Design the gear that swings one finger of a robot's gripper.
- It turns freely on a fixed 5 mm steel dowel.
- A bronze rack of module 1, 13.6 mm wide, drives it. The rack's pitch line passes 10 mm from the dowel's axis.
- Two aluminium links, each 6 mm thick, lie against its end faces and must turn with it. All three share a fork 26.2 mm wide, with about 0.2 mm of play in total.
- The links are coupled to it by two 3 mm dowels, pressed through on opposite sides of the axis, in line with the links' length. When the links stand parallel to the rack, a tooth must point straight at it.
- Worst load: 750 N from the rack when the motor peaks, or 7.5 N m.
- Swing: 34°, in both directions, with little backlash.
- Greased, under a hood.
- 300 a year.

Module 1 and a 10 mm pitch radius make 20 teeth. The fork leaves 26.2 − 12 − 0.2 = 14 mm for the width. At 750 N the tooth root then sees about 750 / (14 × 1 × 0.32) = 167 MPa, which 42CrMo4 carries with ease.

Only a few teeth ever work, but hobbing cuts all 20 in one pass, so a sector would save nothing.

The coupling dowels sit at a radius of 5.8 mm, between the bore and the tooth roots. That leaves 1.8 mm of steel inside them and nearly 1.5 mm outside. Each carries 7.5 / 0.0116 = 650 N. Their holes are reamed to 2.98 mm for a press fit, and the bore to 5.03 mm so that it runs on its dowel.

The blank is turned, then the three holes are reamed in a jig, and the teeth come last. For them the arbor has a pin that enters a dowel hole, and the hob is set so that a tooth stands in line with the two dowels. A quarter turn is five whole teeth, so another then points at the rack. Cut at random, the teeth could be half a pitch out, and the links would lean by up to 9°. Each tooth is 0.06 mm thin, which keeps the mesh free.

CAD program (CadQuery, mm):

```python
"""Finger pinion."""

import math
import cadquery as cq

MODULE, PINION_TEETH, PINION_W, KEY_PIN_R = 1, 20, 14, 5.8
TIGHT = {3: 2.98, 4: 3.98, 5: 4.98, 8: 7.98}  # reamed for a pressed m6 dowel


def cos(angle):
    return math.cos(math.radians(angle))


def tan(angle):
    return math.tan(math.radians(angle))


pitch = MODULE * PINION_TEETH / 2
base, root, tip = pitch * cos(20), pitch - 1.25 * MODULE, pitch + MODULE


def flank(radius, side):
    roll = math.acos(base / max(radius, base))
    angle = (math.pi * MODULE / 4 - 0.03) / pitch + tan(20) - math.radians(20) - math.tan(roll) + roll
    return radius * math.cos(angle), side * radius * math.sin(angle)


tooth = (
    cq.Workplane("XY", origin=(0, 0, -PINION_W / 2))
    .moveTo(*flank(root - 0.3, -1))
    .lineTo(*flank(base, -1))
    .spline([flank(base + (tip - base) * k / 5, -1) for k in range(1, 6)], includeCurrent=True)
    .threePointArc((tip, 0), flank(tip, 1))
    .spline([flank(base + (tip - base) * k / 5, 1) for k in range(4, -1, -1)], includeCurrent=True)
    .lineTo(*flank(root - 0.3, 1))
    .close()
    .extrude(PINION_W)
)

pinion = (
    cq.Workplane("XY", origin=(0, 0, -PINION_W / 2))
    .circle(root)
    .circle(5.03 / 2)
    .pushPoints([(0, KEY_PIN_R), (0, -KEY_PIN_R)])
    .circle(TIGHT[3] / 2)
    .extrude(PINION_W)
)
for i in range(PINION_TEETH):
    pinion = pinion.union(tooth.rotate((0, 0, 0), (0, 0, 1), i * 360 / PINION_TEETH))

result = pinion
```
